A robot's cargo bay closes with a see-through hood that operators lift many times a day. Design its skin; 30 a year.

In mm, y rearward from the robot's middle, heights from the floor, hood shut:
- Two side ribs, 7.9 thick, have their outer faces at x ±270. They will be cut to follow the skin, and tapped M3.
- A cross bar at y −120 has its top at height 1,121, under the skin. Hinge leaves lie on the skin there, with M5 screws at x ±166 and ±194 into the bar.
- The hinges' axis is at y −95; keep the skin ahead of −100.
- Fixed cheeks begin at x ±276.
- The band below has its top at height 868; don't touch it.
- Inside, a lock plate reaches y −514 at heights 895 to 973.
- Outside, stay behind y −570, so that the bumper meets walls first.

Someone may lean on it with 100 N. Room temperature varies by 20 K.

To see the tote and keep most dust off it, the skin is one sheet of 5 mm smoked acrylic. It is curved in one direction only, so a sheet cut flat can be draped hot over a simple form, with no closed mould.

The top is level; a brow of 15 mm outside radius leads into a front bowed at 195 mm radius. The bow passes about 19 mm ahead of the lock plate, reaches y −567, and stiffens the front between the ribs. The lower edge ends 4.9 mm above the band. The width, 548 mm, leaves 2 mm to each cheek. These gaps, and 10 mm behind the skin to the roof's edge at y −92, stay open: the hood keeps off most falling dust but doesn't seal.

A 100 N push on the flat top, 524 mm between ribs, bends it with 13 N m. If a strip 200 mm deep takes it all, that is about 16 MPa, modest for acrylic.

Eight M3 screws hold it to the ribs in 4 mm holes. Over 532 mm and 20 K the sheet grows about 0.7 mm, which that play takes up. At the hinges, 7 mm holes take metal sleeves, so the clamping force bypasses the acrylic.

With no handle, hands lift the hood by the skin's lower edge, and a square one can cut them. So the sheet is rounded to 1 mm all round, on both faces and at its corners.

CAD program (CadQuery, mm):

```python
"""Hood pane."""

import cadquery as cq
from math import cos, radians, sin, tan

T_FRAME = 7.94
T_PANE = 5
SLEEVE_HOLE = 7
HOOD_HALF = 274
HOOD_TOP = 1126
HOOD_REAR = -102
BOW_Y, BOW_Z, BOW_R, BOW_UP, BOW_DOWN, BOW_TAIL, BROW_R = -372, 996, 195, 38, 36, 11, 15
RIB_OUT = 270
HOOD_BAR_Y = -120
PANE_SCREW_Y, PANE_SCREW_ANGLE, HOOD_HINGE_X, HINGE_SCREW_X = (-200, -430), (-26, 26), 180, 14
PANE_HOLE = 4
EDGE_R = 1  # all round the sheet, as hands lift the hood by its lower edge
BOTH = (1, -1)


def bow(angle, r):
    return BOW_Y - r * cos(radians(angle)), BOW_Z + r * sin(radians(angle))


def brow(angle, r):
    """The bend between the level top and the bowed front."""
    y1, z1 = bow(BOW_UP, BOW_R)
    corner = y1 + (HOOD_TOP - z1) * tan(radians(BOW_UP))
    y = corner + BROW_R * tan(radians(90 - BOW_UP) / 2)
    return y - r * cos(radians(angle)), HOOD_TOP - BROW_R + r * sin(radians(angle))


def tail(r):
    """Lower end of the straight piece below the bow."""
    y0, z0 = bow(-BOW_DOWN, r)
    return y0 + BOW_TAIL * sin(radians(BOW_DOWN)), z0 - BOW_TAIL * cos(radians(BOW_DOWN))


PANE_SCREW_X = RIB_OUT - T_FRAME / 2
BOW_MID, BROW_MID = (BOW_UP - BOW_DOWN) / 2, (90 + BOW_UP) / 2
BOW_IN, BROW_IN = BOW_R - T_PANE, BROW_R - T_PANE

# Level top, a brow, and the bowed front
pane = (
    cq.Workplane("YZ")
    .moveTo(HOOD_REAR, HOOD_TOP)
    .lineTo(*brow(90, BROW_R))
    .threePointArc(brow(BROW_MID, BROW_R), brow(BOW_UP, BROW_R))
    .lineTo(*bow(BOW_UP, BOW_R))
    .threePointArc(bow(BOW_MID, BOW_R), bow(-BOW_DOWN, BOW_R))
    .lineTo(*tail(BOW_R))
    .lineTo(*tail(BOW_IN))
    .lineTo(*bow(-BOW_DOWN, BOW_IN))
    .threePointArc(bow(BOW_MID, BOW_IN), bow(BOW_UP, BOW_IN))
    .lineTo(*brow(BOW_UP, BROW_IN))
    .threePointArc(brow(BROW_MID, BROW_IN), brow(90, BROW_IN))
    .lineTo(HOOD_REAR, HOOD_TOP - T_PANE)
    .close()
    .extrude(HOOD_HALF, both=True)
)

# screw holes and hinge holes in the level top
top = cq.Workplane("XY", origin=(0, 0, HOOD_TOP + 1))
pane = (
    pane.copyWorkplane(top)
    .pushPoints([(s * PANE_SCREW_X, y) for s in BOTH for y in PANE_SCREW_Y])
    .hole(PANE_HOLE, T_PANE + 2)
)
pane = (
    pane.copyWorkplane(top)
    .pushPoints([(s * HOOD_HINGE_X + e * HINGE_SCREW_X, HOOD_BAR_Y) for s in BOTH for e in BOTH])
    .hole(SLEEVE_HOLE, T_PANE + 2)
)

# screw holes square to the bowed front
for a in PANE_SCREW_ANGLE:
    front = cq.Plane(
        origin=(0, *bow(a, BOW_R + 1)),
        xDir=(1, 0, 0),
        normal=(0, -cos(radians(a)), sin(radians(a))),
    )
    pane = (
        pane.copyWorkplane(cq.Workplane(front))
        .pushPoints([(s * PANE_SCREW_X, 0) for s in BOTH])
        .hole(PANE_HOLE, T_PANE + 2)
    )

# both sides, then the lower and the rear edge; the holes stay square
result = pane.faces("<X or >X or <Z or >Y").edges().fillet(EDGE_R)
```
